Line the upper thigh cuff of a left leg brace. The cuff is leather, 58 mm high, wrapped round a thigh of 455 mm girth. Datum is the middle of the cuff, with the outer side of the leg to the right as the helper faces the wearer.

- The leather's inner face is 141 mm wide. Its front is a half circle of 70.5 mm radius, centred 12 mm ahead of the datum; its back has 60.5 mm corners and lies 72.5 mm behind the datum.
- The cuff slants: it is 27 mm higher at the outer side than at the middle, and 27 mm lower at the inner side.
- It opens in front, 55 degrees round toward the outer side.
- Rivet heads behind the leather are flush.

The thigh presses on it with up to 515 N. Sweat and disinfectant. 120 a year.

The inside of the leather measures about 480 mm round and the thigh 455. A 4 mm foam takes up that difference of 25 mm, since 2 x pi x 4 = 25.

The liner is 62 mm high, so it stands 2 mm past the leather at top and bottom and the thigh never rests on a cut leather edge. It slants with the cuff, high on the outer side and low toward the groin, with its ends square to its faces.

It runs the whole way round from one side of the cuff's opening to the other, with a gap of just under 2 mm between its ends. Both flaps are padded and still fold open to lay the leg in.

The foam is cut flat and shaped warm round a form, then bonded in. Without that forming, the slanting curve would wrinkle on the inside, where 515 N presses it against the skin.

The part in build123d (millimetres):

```python
"""Left red liner."""

import math
from collections import namedtuple
from functools import cache
from build123d import *

RIVET_D = 4
RIVET_HOLE = 4.1
Cuff = namedtuple("Cuff", "half height rise reach band")
RED = Cuff(75, 58, 27, 50, 36)
CUFF_FLAT, CUFF_BACK, CUFF_GAP, CUFF_OPEN = 12, 10, 2, 55  # flat under the upright, flat at the back, the opening and its angle
BAND_T, BAND_TAB, BAND_EDGE, TAB_RIVET = 3, 28, 2 * RIVET_D, 16
LEATHER_T = 2
CUFF_T = 1.5
LINER_T = 4
LINER_RIM = 2
LOOP_T = 1
STRAP_PATCH = 36
CORNER = 4
WAIST_X = 161
Run = namedtuple("Run", "at heading length curve")
Strip = namedtuple("Strip", "course start end lift thick")


def way(angle):
    return Vector(math.cos(angle), math.sin(angle))


def course(*corners):
    """Runs through corners (x, y) and (x, y, radius)."""
    points = [Vector(*c[:2]) for c in corners]
    headings = [math.atan2((b - a).Y, (b - a).X) for a, b in zip(points, points[1:])]
    runs, at = [], points[0]
    for corner, point, heading, onward in zip(corners[1:], points[1:], headings, headings[1:] + headings[-1:]):
        turn, radius = (onward - heading + math.pi) % math.tau - math.pi, corner[2] if len(corner) > 2 else 0
        tangent = radius * math.tan(abs(turn) / 2)
        straight = (point - at).dot(way(heading)) - tangent
        assert straight > -1e-6, f"no room for the bend at {corner}"
        if straight > 1e-6:
            runs.append(Run(at, heading, straight, 0))
        if radius:
            arc = Run(point - way(heading) * tangent, heading, radius * abs(turn), math.copysign(1 / radius, turn))
            if runs and math.isclose(runs[-1].curve, arc.curve):
                runs[-1] = runs[-1]._replace(length=runs[-1].length + arc.length)
            else:
                runs.append(arc)
        at = point + way(onward) * tangent
    return tuple(runs)


def spot(runs, s, lift=0.0, z=0.0):
    """The plane at s along a course and lift to its right: x onward, y up, z outward."""
    for run in runs[:-1]:
        if s <= run.length:
            break
        s -= run.length
    else:
        run = runs[-1]
    turn = s * run.curve
    at = run.at + way(run.heading + turn / 2) * (2 * math.sin(turn / 2) / run.curve if run.curve else s)
    out = way(run.heading + turn - math.pi / 2)
    return Plane(at + out * lift + Vector(0, 0, z), x_dir=way(run.heading + turn), z_dir=out)


def spans(strip):
    """The stretch of each run that a strip covers: from, to, curvature."""
    s, out = 0, []
    for run in strip.course:
        a, b = max(s, strip.start), min(s + run.length, strip.end)
        if b - a > 1e-6:
            out.append((a, b, run.curve))
        s += run.length
    return out


def side_line(strip, lift):
    with BuildLine() as line:
        for a, b, curve in spans(strip):
            start, middle, end = (spot(strip.course, s, lift).origin for s in (a, (a + b) / 2, b))
            ThreePointArc(start, middle, end) if curve else Line(start, end)
    return line.line


def plan(strip):
    """A strip seen on edge."""
    lifts = (strip.lift, strip.lift + strip.thick)
    with BuildSketch() as sketch:
        with BuildLine():
            for lift in lifts:
                add(side_line(strip, lift))
            for s in (strip.start, strip.end):
                Line(*(spot(strip.course, s, lift).origin for lift in lifts))
        make_face()
    return sketch.sketch


def end_edges(edges, strip, s):
    """The two short edges at one end of a strip."""
    middle = spot(strip.course, s, strip.lift + strip.thick / 2).origin
    return [e for e in edges if math.hypot((e.center() - middle).X, (e.center() - middle).Y) < 0.01 and e.length < strip.thick + 0.5]


def ribbon(strip, width, corners=(CORNER, CORNER)):
    """A strip of that width with rounded corners."""
    with BuildPart() as part:
        extrude(plan(strip), width / 2, dir=(0, 0, 1), both=True)
        for s, radius in zip((strip.start, strip.end), corners):
            if radius:
                fillet(end_edges(part.edges(), strip, s), radius)
    return part.part


def slanted_slab(height, slope):
    with BuildPart() as slab:
        with BuildSketch(Plane.XZ):
            Polygon(*[(x * WAIST_X, slope * x * WAIST_X + z * height / 2) for x, z in ((-1, -1), (1, -1), (1, 1), (-1, 1))], align=None)
        extrude(amount=WAIST_X, both=True)
    return slab.part


def slanted_ribbon(strip, width, corners, slope):
    """A strip that rises toward +x, its edges still square to its faces."""
    slab, trim = slanted_slab(width, slope), 0.6
    walls = [Face.extrude(Pos(0, 0, -WAIST_X) * edge, (0, 0, 2 * WAIST_X)) for edge in side_line(strip, strip.lift).edges()]
    skin = Shell([face for wall in walls for face in (wall & slab).faces()])
    with BuildPart() as part:
        add(Solid.thicken(skin, -strip.thick))
        for s, inward, radius in zip((strip.start, strip.end), (1, -1), corners):
            if radius:
                end = spot(strip.course, s, strip.lift, slope * spot(strip.course, s, strip.lift).origin.X)
                with BuildSketch(end) as nib:
                    Rectangle(2 * radius + trim, 2 * width)
                    with BuildSketch(mode=Mode.SUBTRACT) as kept:
                        rise, near, far, half = slope * end.x_dir.X, -inward * trim / 2, inward * width, width / 2 + trim
                        Polygon(*[(x, rise * x + y) for x, y in ((near, -half), (far, -half), (far, half), (near, half))][::inward], align=None)
                        fillet(kept.vertices().group_by(Axis.X)[0 if inward > 0 else -1], radius)
                extrude(amount=2 * strip.thick + radius / 2, both=True, mode=Mode.SUBTRACT)
    return part.part


def band_rivets(cuff):
    return BAND_EDGE - cuff.band / 2, cuff.band / 2 - BAND_EDGE


Layers = namedtuple("Layers", "band cuff liner loop strap patch tape rivets tab")


@cache
def layers(cuff):
    r = cuff.half
    front, back, rear_r = -r - CUFF_FLAT, r + CUFF_FLAT - CUFF_BACK, r - CUFF_BACK
    runs = course((-r, 0), (-r, front, r), (r, front, r), (r, back, rear_r), (-r, back, rear_r), (-r, front, r), (r, front, r), (r, 0))
    degree = math.radians(r)
    ahead = CUFF_FLAT + 90 * degree
    outer = ahead + 90 * degree + CUFF_FLAT
    lap = outer + 2 * CUFF_FLAT + math.pi * rear_r + 2 * CUFF_BACK
    opening = ahead + CUFF_OPEN * degree
    round_from, round_to = opening + CUFF_GAP / 2, opening + lap - CUFF_GAP / 2
    tip, root = ahead - cuff.reach * degree, outer - CUFF_FLAT
    return Layers(band=Strip(runs, root - BAND_TAB, lap + CUFF_FLAT, -BAND_T, BAND_T),
                  cuff=Strip(runs, round_from, round_to, -BAND_T - CUFF_T, CUFF_T),
                  liner=Strip(runs, round_from, round_to, -BAND_T - CUFF_T - LINER_T, LINER_T),
                  loop=Strip(runs, tip + LINER_RIM, root, 0, LOOP_T),
                  strap=Strip(runs, tip, root, LOOP_T, LEATHER_T),
                  patch=Strip(runs, root - STRAP_PATCH, root, LOOP_T + LEATHER_T, LEATHER_T),
                  tape=Strip(runs, CUFF_FLAT + CUFF_GAP, opening - 2 * CUFF_GAP, -BAND_T, BAND_T),
                  rivets=[(s, at) for s in (outer, lap) for at in band_rivets(cuff)], tab=(root - TAB_RIVET, 0))


def cuff_spot(cuff, s, at, lift=0):
    runs = layers(cuff).band.course
    return spot(runs, s, lift, at + cuff.rise * spot(runs, s).origin.X / cuff.half)


def cuff_layer(cuff, strip, width, corners=(CORNER, CORNER), holes=()):
    with BuildPart() as part:
        add(slanted_ribbon(strip, width, corners, cuff.rise / (cuff.half + strip.lift)) if cuff.rise else ribbon(strip, width, corners))
        for s, at in holes:
            with Locations(cuff_spot(cuff, s, at, strip.lift)):
                Hole(RIVET_HOLE / 2, 2 * strip.thick)
    return part.part


@cache
def cuff_liner(cuff):
    return cuff_layer(cuff, layers(cuff).liner, cuff.height + 2 * LINER_RIM, (0, 0))


result = cuff_liner(RED)
```
